A positioning stage stacks three linear slides; this is the fixed half of each. Datum: centre of the underside, z up, travel along y.
- Bolts to M6 threads on a 50 mm square; button heads 10.5 x 3.3 mm.
- A carriage 65 mm long runs over it, 13 mm forward and 14 mm back, underside at z = 6.3. The screws must be reachable.
- Two roller ways, 60 x 5.6 x 6 mm: undersides z = 6.5, backs x = ±9, four M3 threads each at x = ±11.5, 15 mm pitch.
- Two 4.2 mm springs at x = ±4.1, z = 10.4, on 2 mm press-in pins at y = -27.5.
- Flank x = -32.5: thrust holder, two M2.5 screws at y = ±8, z = 3.1; 30 N.
- Other flank: lock plate with its back at x = 32.5, on 0.2 mm shims, two M1.6 screws at y = ±7.5, z = 2.6.
- High vacuum, low mass; 600 a year.

The ways need straight, parallel seats on a light part, so I mill it from aluminium 6061-T6, with seats and shoulders in one set-up.

The plate is 65 x 65 x 6 mm. Its 11 mm counterbores leave a 2 mm floor, so a 3.3 mm head ends at z = 5.3, 1 mm under the carriage. Run 13 mm forward, the carriage's edge stands at y = -19.5, just where the counterbores begin.

An 18 mm wide ridge backs both ways up to z = 11. M3 screws come from below, their heads sunk 3.5 mm, which leaves 3 mm of metal under the way. A 13 mm groove in the ridge clears the springs by 0.3 mm at the sides and below.

The lock flank is rebated 0.2 mm to take the shims. Small M2 holes in the ends break into the pin holes, so no air stays under the pressed pins.

CAD program (CadQuery, mm):

```python
"""Base."""

import cadquery as cq

PITCH = {1.6: 0.35, 2: 0.4, 2.5: 0.45, 3: 0.5, 4: 0.7, 6: 1}  # ISO metric coarse
CLEAR = {1.6: 1.8, 2.5: 2.9, 3: 3.4, 4: 4.5, 6: 6.5}
RUN_OUT = 1.6  # pitches of plain hole under a blind thread
SIDE = 65
CORNER = 1
EDGE = 0.4
HALF = SIDE / 2
BASE_T = 6
RIDGE_Z, GROOVE_W, GROOVE_Z = 11, 13, 8
GRID, BOLT_BORE, BOLT_SEAT = 25, 11, 2  # metric optical table: M6 at 25
END_PITCH, END_SINK, BASE_END_Z, FLANK_Z = 3.6, 2.7, 4.6, 3.1
END_TAP = 3.8
FLANK_TAP = 5.2
SIDE_TAP = 4.1
RAIL_H = 6
RAIL_BACK = 6
RAIL_FACE = 0.4
ROLL_X, ROLL_Z = 15, 9.5
SEAT_Z = ROLL_Z - RAIL_H / 2
RAIL_HOLE, RAIL_PITCH, RAIL_BORE, RAIL_SINK = 3.5, 15, 6, 3.5  # size 2 ways are tapped M3
SPRING_X = 4.1
PIN_Y = 27.5
PIN_HOLE = 2
LOCK_L = 39
LOCK_SCREW_Y = 7.5
LOCK_SCREW_Z = 2.6
SHIM_T = 0.2
REBATE_T, REBATE_R = SHIM_T, 5  # the shims' seat in the base
HOLDER_SCREW_Y = 8
ARM_SCREW_Y = (12, 17)
UP = (True, True, False)


def row(pitch, count):
    return [(k - (count - 1) / 2) * pitch for k in range(count)]


def grid(dx, dy, nx=2, ny=2):
    return [(x, y) for x in row(dx, nx) for y in row(dy, ny)]


def facing(point, way):
    return cq.Workplane(cq.Plane(origin=point, normal=way))


BOLTS = grid(2 * GRID, 2 * GRID)
BASE_RAIL_HOLES = grid(2 * (ROLL_X - RAIL_HOLE), RAIL_PITCH, 2, 4)
BASE_PINS = [(x, -PIN_Y) for x in (-SPRING_X, SPRING_X)]
BASE_ENDS = [((x, s * HALF, BASE_END_Z), (0, s, 0), 2, END_TAP)
             for s in (-1, 1) for x in row(END_PITCH, 3)]  # they also vent the spring pins' holes
BASE_TAPS = [
    *[((-HALF, y, FLANK_Z), (-1, 0, 0), 2.5, FLANK_TAP) for y in (-HOLDER_SCREW_Y, HOLDER_SCREW_Y, *ARM_SCREW_Y)],
    *[((HALF - REBATE_T, y, LOCK_SCREW_Z), (1, 0, 0), 1.6, SIDE_TAP) for y in (-LOCK_SCREW_Y, LOCK_SCREW_Y)]]


def tapped(part, holes, sink=0):
    for mouth, way, size, depth in holes:
        plane = facing(mouth, way)
        part = part.copyWorkplane(plane).hole(size, depth)
        part = part.copyWorkplane(plane).hole(size - PITCH[size], depth + RUN_OUT * PITCH[size])
        if sink:
            part = part.copyWorkplane(plane).cskHole(size, sink, 90, depth)
    return part


base = (
    cq.Workplane("XY")
    .box(SIDE, SIDE, BASE_T, centered=UP)
    .edges("|Z").fillet(CORNER)
    .faces("<Z").edges().chamfer(EDGE)
)
# rail seats
base = base.union(cq.Workplane("XY").box(2 * (ROLL_X - RAIL_FACE), SIDE, SEAT_Z, centered=UP))
# ridge that backs the rails
base = base.union(cq.Workplane("XY").box(2 * (ROLL_X - RAIL_BACK), SIDE, RIDGE_Z, centered=UP))
# spring groove
base = base.cut(cq.Workplane("XY", origin=(0, 0, GROOVE_Z)).box(GROOVE_W, SIDE, RIDGE_Z, centered=UP))

base = (
    base.copyWorkplane(cq.Workplane("XY", origin=(0, 0, BASE_T)))
    .pushPoints(BOLTS)
    .cboreHole(CLEAR[6], BOLT_BORE, BASE_T - BOLT_SEAT)
)
base = (
    base.copyWorkplane(cq.Workplane(cq.Plane(origin=(0, 0, 0), xDir=(1, 0, 0), normal=(0, 0, -1))))
    .pushPoints(BASE_RAIL_HOLES)
    .cboreHole(CLEAR[3], RAIL_BORE, RAIL_SINK)
)
base = (
    base.copyWorkplane(cq.Workplane("XY", origin=(0, 0, GROOVE_Z)))
    .pushPoints(BASE_PINS)
    .hole(PIN_HOLE)
)
# rebate behind the lock plate
base = base.cut(
    cq.Workplane("XY")
    .center(HALF - REBATE_T + REBATE_R, 0)
    .slot2D(LOCK_L + 2 * REBATE_R, 2 * REBATE_R, 90)
    .extrude(BASE_T)
)
base = tapped(base, BASE_TAPS)
base = tapped(base, BASE_ENDS, END_SINK)

result = base
```
